- Backs the long cam of a cupboard door's lock, so that a pull on the locked door doesn't bend the cam. 2,000 a year.
- Datum: the lock's axis, and the rear face of the door's 0.76 mm sheet, to which the part is welded.
- The cam is 26 mm wide and 136 mm long from the axis. It moves between 8.2 and 10.5 mm behind the sheet, and swings from hanging down to level, pointing right.
- The cabinet's post holds the cam's tip from 123 mm right of the axis outwards.
- Room on the sheet: from 57 to 119 mm right of the axis, where the rear leg of the door's pull begins. Beyond 135 mm below or 50 mm above the axis, nothing may stand more than 5 mm off the sheet.
- Load: 210 N rearwards from the level cam, close to the post.
- It is painted with the door.

The cam has to swing in freely and then find support as near the post as possible. A bridge does both. It is 30 mm wide, and its right edge is 118 mm from the axis, 5 mm short of the post's hold.

The cam's lower corner enters the bridge about 104 mm below the axis, so the straight part runs from 110 mm below to 18 mm above. It stands 12 mm off the sheet, which leaves the cam 1.5 mm of play. Legs at 45° lead to 16 mm feet for the welds.

The load lies 30 mm from one end of a 152 mm span. With the feet taken as hinged, the bending moment is 210 × 30 × 122 / 152 = 5,060 N mm. In 2.28 mm sheet that gives 195 MPa, which S235 bears. In 1.9 mm it would be 280 MPa.

It is laser cut and joggled at both ends on a narrow die, because the bends lie close together.

CAD program (OpenSCAD, mm):

```openscad
/*
Cam keeper. A bridge on the door that backs the cam beside the post, so that a pull on the locked door doesn't bend it.

X = 0 is the bridge's right edge, 118 mm right of the lock's axis. Y runs rearwards from the rear face of the door's sheet, and Z upwards from the lock's axis.
*/

$fn = 96;

T = 0.76;
LOCK_T = 2.28;
RECESS = 25;
PAN_FRONT = RECESS + T;
LOCK_L = 32;
CAM_Y = LOCK_L + 2;
KEEPER_W = 30;
KEEPER_SPAN = [-110, 18];
KEEPER_FOOT = 16;
KEEPER_PLAY = 1.5;

rise = CAM_Y + LOCK_T + KEEPER_PLAY - PAN_FRONT;
low = KEEPER_SPAN[0];
high = KEEPER_SPAN[1];
top = high + rise + KEEPER_FOOT;
bottom = low - rise - KEEPER_FOOT;

eps = 1;
margin = 20; // the space under the strip runs past its ends by this much

// The bends of the near face of the strip, from the top down
near = [[0, high + rise], [rise, high], [rise, low], [0, low - rise]];

// The space under the strip, bounded by its near face.
// Bends have a radius of LOCK_T inside and 2 * LOCK_T outside.
module under() {
    offset(r = LOCK_T) offset(delta = -LOCK_T)
        offset(r = -2 * LOCK_T) offset(delta = 2 * LOCK_T)
            polygon(concat(
                [[-margin, top + margin], [0, top + margin]],
                near,
                [[0, bottom - margin], [-margin, bottom - margin]]
            ));
}

module strip() {
    intersection() {
        difference() {
            offset(r = LOCK_T) under();
            under();
        }
        translate([-eps, bottom])
            square([rise + LOCK_T + 2 * eps, top - bottom]);
    }
}

module keeper() {
    translate([-KEEPER_W, 0, 0])
        rotate([90, 0, 90])
            linear_extrude(KEEPER_W)
                strip();
}

keeper();
```
